This piston opens a spring-shut valve. Heights are from its underside, up positive.

- **Barrel:** 115 mm bore, air at up to 8 bar on either side, 32 mm stroke up and 6 mm down.
- **Rods:** a 15.9 mm rod passes through. Its 26 mm shoulder bears from below at 34 mm; a second rod, 19.9 mm, is screwed on and bears from above at 56 mm. Your part is clamped between them and must not leak along the rod.
- **Large spring:** 96 mm outside, 76 mm inside, stands on you at 14 mm and presses with up to 2.84 kN.
- **Small spring:** 44 mm outside, pushes up on you at 34 mm from below.
- **Stop:** a flat plate with a 20 mm hole, at 88 mm.

Air force reaches 8.1 kN. Weight counts, because pipes carry the valve. The air may be damp or oily.

Weight decides the material: in 6061-T6 aluminium the piston is about 0.45 kg, against 1.3 kg in steel. It is turned, then hard anodised against wear and damp air.

The rim is a disc 14 mm thick and 114.4 mm across, 0.3 mm clear of the bore all round. It has a groove for an O-ring of 3 mm cord and one for a guide strip, so metal does not run on the barrel.

The middle rises as a cup, 47 mm inside and 57 mm outside. The small spring stands in it, within the large one, which saves length. A 74 mm step, 6 mm high, centres the large spring.

An 8 mm web closes the cup. In shear round the 30 mm hub it carries 8,100 / (π x 30 x 8) = 11 MPa. The hub ends at 56 mm, so it meets the stop plate after 32 mm. Its 16 mm bore has an O-ring groove that seals the rod.

The model, in CadQuery:

```python
"""Main piston. Z is measured from the barrel's mouth, so the underside, from which the brief gives its heights, is at z = 62."""

import cadquery as cq

FIT = 0.1
EDGE = 0.5
LEAD = 1
BORE = 115
PISTON_T = 14
PISTON_PLAY = 0.6
RIM_SEAL, BAND_Z, BAND_W, BAND_T, BAND_PLAY = 4, 8, 4, 1.55, 0.2  # the rim's O-ring and stock guide band, with heights from the underside
PISTON_Z, CUP_Z, CUP_D, CUP_OUTSIDE, HUB_Z, HUB_D, PILOT_H, WEB = 62, 96, 47, 57, 118, 30, 6, 8
PISTON_SEAL = (CUP_Z + HUB_Z) / 2
PISTON_ROD_D = 16
MAIN_SPRING = dict(wire=10, outer=96)
O_GROOVE = {2.4: (2, 3.2), 3: (2.6, 3.8)}  # cord: the height it is squeezed to, and its groove's width


def rims(*corners):
    """Picks the circular edges at the given (diameter, z) corners."""
    return lambda e: e.geomType() == "CIRCLE" and any(
        abs(e.radius() - d / 2) < 1e-3 and abs(e.Center().z - z) < 1e-3 for d, z in corners
    )


def recess(d1, d2, z1, z2):
    """The ring to cut for a groove between two diameters and two heights."""
    return (
        cq.Workplane("XY", origin=(0, 0, z1))
        .circle(max(d1, d2) / 2)
        .circle(min(d1, d2) / 2)
        .extrude(z2 - z1)
    )


def o_groove(d, z, cord, inside=False):
    """The groove of an O-ring that seals in a bore of d, or inside, on a rod that slides in d."""
    depth, width = O_GROOVE[cord]
    return recess(d, d - FIT + 2 * depth if inside else d - 2 * depth, z - width / 2, z + width / 2)


def band_root(bore):
    return bore - BAND_PLAY - 2 * BAND_T


def pilot_d(spring):
    return spring["outer"] - 2 * spring["wire"] - 2


d, seat, pilot, cup = BORE - PISTON_PLAY, PISTON_Z + PISTON_T, pilot_d(MAIN_SPRING), CUP_OUTSIDE
corners = [
    (CUP_D, PISTON_Z), (d, PISTON_Z), (d, seat), (pilot, seat), (pilot, seat + PILOT_H), (cup, seat + PILOT_H),
    (cup, CUP_Z + WEB), (HUB_D, CUP_Z + WEB), (HUB_D, HUB_Z), (PISTON_ROD_D, HUB_Z), (PISTON_ROD_D, CUP_Z), (CUP_D, CUP_Z),
]
piston = (
    cq.Workplane("XZ")
    .polyline([(diameter / 2, z) for diameter, z in corners])
    .close()
    .revolve(360, (0, 0, 0), (0, 1, 0))
)
piston = piston.edges().filter(rims((cup, seat + PILOT_H), (HUB_D, CUP_Z + WEB))).fillet(2)
piston = piston.edges().filter(rims((cup, CUP_Z + WEB))).fillet(3)
piston = piston.edges().filter(rims((pilot, seat + PILOT_H))).chamfer(LEAD)
piston = (
    piston.edges()
    .filter(rims((CUP_D, PISTON_Z), (d, PISTON_Z), (d, seat), (HUB_D, HUB_Z), (PISTON_ROD_D, CUP_Z)))
    .chamfer(EDGE)
)

result = (
    piston
    .cut(o_groove(BORE, PISTON_Z + RIM_SEAL, 3))
    .cut(recess(band_root(BORE), BORE, PISTON_Z + BAND_Z, PISTON_Z + BAND_Z + BAND_W + 2 * FIT))
    .cut(o_groove(PISTON_ROD_D, PISTON_SEAL, 2.4, inside=True))
)
```
